Holding up the slack top run of a rubber track is this roller's job, on a field robot that works in mud; twenty are needed a year. It turns on a fixed axle, 32 mm below the belt's inner face, on two 15 × 32 × 9 ball bearings whose inner faces stand 38 apart, each with a 20 × 32 × 7 lip seal outside it, between side plates 80 apart. The belt is 70 wide, and its two rows of guide horns stand 12 high and measure 28 across their outsides; the load is a few kilograms of belt, plus side knocks from the horns when the robot turns.

The load is small, so weight and wear decide: 6061, turned from a slug and hard anodised, because grit on the belt would scratch bare aluminium.

A diameter of 64 brings the tread to the belt, and a width of 72, less a 2 mm chamfer at each end, carries it to within 1 mm of its edges while leaving 4 mm to each side plate. The groove is 31 wide and 15 deep. The horns get 1.5 mm at each side, so they steer the belt without rubbing, and pass 3 mm over the floor.

Each face has a seat 17 deep for a bearing and its seal. The seats are 0.015 under 32 mm, which holds the outer rings by a press fit, and they are masked from the anodising to keep that size. Between them the bore is 27, which leaves shoulders for the bearings and a 3.5 mm wall under the groove.

The part in build123d (millimetres):

```python
"""Carrier roller. Holds up the track's top run. Wherever the run is slack, its horns pass 3 over the groove's floor."""

from build123d import *

LEAD_IN = 0.5
IN_ALLOY_SMALL = -0.015  # the carrier roller's bearings have thinner rings
BEARINGS = {"6002": (15, 32, 9, 20.4), "6204": (20, 47, 14, 28.6), "6205": (25, 52, 15, 33.6)}  # bore, outside, width, inner ring
GROOVE_W = 31
CARRIER_R, CARRIER_W, CARRIER_GROOVE_R, CARRIER_SEAL = 32, 72, 17, (20, 7)


def turned(*profile, mode=Mode.ADD):
    """Revolves an outline of (radius, z) about z."""
    with BuildSketch(Plane.XZ) as section:
        Polygon(*profile, align=None)
    revolve(section.sketch, Axis.Z, mode=mode)


CARRIER_SPACER_Z = CARRIER_W / 2 - CARRIER_SEAL[1] - 1
CARRIER_SEAT = CARRIER_SPACER_Z - BEARINGS["6002"][2]
r = CARRIER_R
width = CARRIER_W
groove_r = CARRIER_GROOVE_R
bore = 27
size = "6002"
floor = CARRIER_SEAT
fit = IN_ALLOY_SMALL

seat_r = (BEARINGS[size][1] + fit) / 2
half = [(bore / 2, floor), (seat_r, floor), (seat_r, width / 2 - LEAD_IN), (seat_r + LEAD_IN, width / 2), (r - 2, width / 2), (r, width / 2 - 2), (r, GROOVE_W / 2), (groove_r, GROOVE_W / 2)]
with BuildPart() as part:
    turned(*half, *[(radius, -z) for radius, z in reversed(half)])

result = part.part
```
